This slide turns the push on a circuit breaker's opening button into a downward push on its trip lever.

Distances run forward from the rear plate's front face, heights from the button's axis.
- Rear plate: 3 mm thick, with an opening 3.3 mm wide and 5.3 mm high. Front panel: its back is at 36 mm.
- Button: a socket 3.05 mm wide and 6.05 mm high runs from 34 to 53 mm. Its collar's back, at 34 mm, has a 3.4 mm slot below the axis.
- Stroke: 13 mm toward the rear plate, which must end it.
- Return spring: 8.8 mm inside, 10.2 mm outside, 20.5 mm long at rest, standing on the rear plate; 3 to 10 N.
- Trip lever: its pad lies 6.5 mm below the axis, from 19.5 to 24 mm, with a front edge rounded by 2 mm. Tripping takes 6 mm of downward travel and 22 N.
- Finger force: 50 N at most.
- 4,000 a year.

Guide, stop, spring seat, ramp and tang can all lie in one plane, so the slide is a single 3 mm profile, laser cut from DC01 and zinc plated. Loads are small, and mild steel is enough.

The ramp slopes at 36°. Over the stroke it drops 13 × tan 36° = 9.4 mm; 1 mm of that is idle play, which leaves 8.4 mm against the 6 mm needed. The finger needs 22 × tan 36° = 16 N for the lever and 10 N for the spring, 26 N before friction. The ramp is 13.3 mm long, a little more than the stroke.

A 5 mm high tail slides in the rear plate's opening and reaches 1 mm through it at rest. At 13 mm from the plate the slide steps up to 7.5 mm: this shoulder ends the stroke, and the wider part centres the spring. A second step, to 11 mm, seats the spring's end.

The front end is a 6 mm tang for the button's socket.

CAD program (CadQuery, mm):

```python
"""Button slide. Forward is -X from the rear plate's front face, and Y is up from the button's axis. From back to front: tail, stop, spring seat, ramp and tang"""

from math import radians, tan
import cadquery as cq

PLATE_T, PLATE_GAP = 3, 36
REAR_FACE = -PLATE_T
BUTTON_AT = (-86.5, 219.5)
LINK_T = 3
TRIP_LEVER_Y = -22.5
TRIP_LEVER_T = 4.5
TRIP_PAD_Z = 213
PAD_PLAY = 1
BUTTON_STROKE, BUTTON_SPRING_L, BUTTON_COLLAR_T, TANG_L, TANG_W, TAIL_W = 13, 20.5, 2, 17, 6, 5
RAMP_ANGLE, TRIP_PAD_R = 36, 2

pad, ramp = TRIP_PAD_Z + PAD_PLAY - BUTTON_AT[1], TRIP_LEVER_Y - TRIP_LEVER_T - REAR_FACE + TRIP_PAD_R * (1 - tan(radians(RAMP_ANGLE / 2)))
run = BUTTON_STROKE + 0.3
seat, stop, collar, tip, half = -BUTTON_SPRING_L, -BUTTON_STROKE, -PLATE_GAP + BUTTON_COLLAR_T, -PLATE_GAP - TANG_L, TANG_W / 2
end, tail, guide = PLATE_T + 1, TAIL_W / 2, 0.75 * TAIL_W

slide = (
    cq.Workplane("XY")
    .polyline([
        (end, -tail), (end, tail), (stop, tail), (stop, guide), (seat, guide), (seat, -pad), (collar, -pad), (collar, half), (tip, half),
        (tip, -half), (ramp - run, -half), (ramp - run, pad - run * tan(radians(RAMP_ANGLE))), (ramp, pad), (seat, pad), (seat, -guide),
        (stop, -guide), (stop, -tail),
    ])
    .close()
    .extrude(LINK_T)
    .edges("|Z")
    .edges("<X or >X")
    .fillet(1)
)

result = slide
```
